Please design one clamp for two jobs on a drone's landing gear. Four hold a battery box on top of two cross tubes, and four hang a payload bracket below the same tubes.

Measured from the tube's axis:
- The tube is carbon, 20 mm outside, and may not be drilled.
- The box's floor or the bracket is a flat face 14 mm away.
- Two M4 threads lie behind that face, 15 mm either side of the axis. For the box they start 1.5 mm deeper, beyond its floor.
- The next clamp sits 25 mm along the tube and faces the other way.

The payload is 27 kg on four clamps, and its weight lies about 20 mm aft of their middle. At 10 g in a hard landing an aft clamp is pulled off its tube with about 870 N. The clamp must not slide along the tube, and the box and bracket have to come off for repairs. It works outdoors, and we need 480 a year.

Since the tube can't be drilled, the clamp has to grip it. It is a slit ring with a flat, milled from 6061-T6 bar and anodised. The same M4 bolts that hold the box or bracket also close it: one of the two crosses a 1.5 mm slit and draws it shut.

The ring is 28 mm outside, a 4 mm wall. The flat lies 14 mm from the axis and is 40 mm wide, which leaves 2.75 mm outside each bolt hole and as much between hole and bore. At 12 mm thick it leaves 13 mm to the next clamp for fingers and tools.

The 870 N splits over two sides of the ring. Where the seats for the bolt heads thin them, 45 mm² is left: 435 / 45 = 10 MPa of plain tension. The bolts pull 4.4 mm outside the middle of that section, whose modulus is about 25 mm³, so bending can add 435 × 4.4 / 25 = 77 MPa. Tightening strains the slit side in the same way: at 0.6 N m a bolt pulls with about 750 N, which makes up to 150 MPa. Even the sum, 237 MPa, stays below the 276 MPa at which 6061-T6 yields. The 2 to 3 N m usual for an M4 could bend the lug for good, so both bolts get 0.6 N m and thread locker. The lugs are 19 mm deep, so an M4 x 25 bolt reaches 6 mm beyond the flat, enough for either thread. Small seats cut into the ring's flanks make room for the bolt heads.

The part in CadQuery (millimetres):

```python
"""Tube clamp. Slit ring with a flat at +y; the bolt that crosses the slit draws it shut."""

import math

import cadquery as cq

CLEAR = {3: 3.4, 4: 4.5, 5: 5.5, 6: 6.6, 8: 9}
LEG_D = 20
SADDLE_T, SADDLE_W, SADDLE_H, SADDLE_LUG, SADDLE_BOLT, SADDLE_SLIT, SADDLE_BLEND = 12, 40, 14, 19, 15, 1.5, 1.6
BOLT_HEAD_SEAT = 7.5


def saddle_body():
    seat_y = SADDLE_H - SADDLE_LUG
    neck_x = math.sqrt(SADDLE_H**2 - seat_y**2)  # where the ring meets the lugs
    return (
        cq.Workplane("XY")
        .moveTo(-SADDLE_W / 2, SADDLE_H)
        .lineTo(SADDLE_W / 2, SADDLE_H)
        .lineTo(SADDLE_W / 2, seat_y)
        .lineTo(neck_x, seat_y)
        .threePointArc((0, -SADDLE_H), (-neck_x, seat_y))
        .lineTo(-SADDLE_W / 2, seat_y)
        .close()
        .extrude(SADDLE_T / 2, both=True)
        .edges("|Z")
        .edges(cq.selectors.BoxSelector((-SADDLE_H, -SADDLE_H, -SADDLE_T), (SADDLE_H, 0, SADDLE_T)))
        .fillet(SADDLE_BLEND)
    )


bore = cq.Workplane("XY").circle(LEG_D / 2).extrude(SADDLE_T, both=True)
slit = cq.Workplane("XY").box(SADDLE_W, SADDLE_SLIT, SADDLE_T, centered=(False, True, True))

bolts = cq.Workplane("XZ", origin=(0, SADDLE_H - SADDLE_LUG, 0)).pushPoints([(s * SADDLE_BOLT, 0) for s in (-1, 1)])
bolt_holes = bolts.circle(CLEAR[4] / 2).extrude(SADDLE_W, both=True)
head_seats = bolts.circle(BOLT_HEAD_SEAT / 2).extrude(SADDLE_H, combine=False)

result = saddle_body().cut(bore).cut(slit).cut(bolt_holes).cut(head_seats)
```
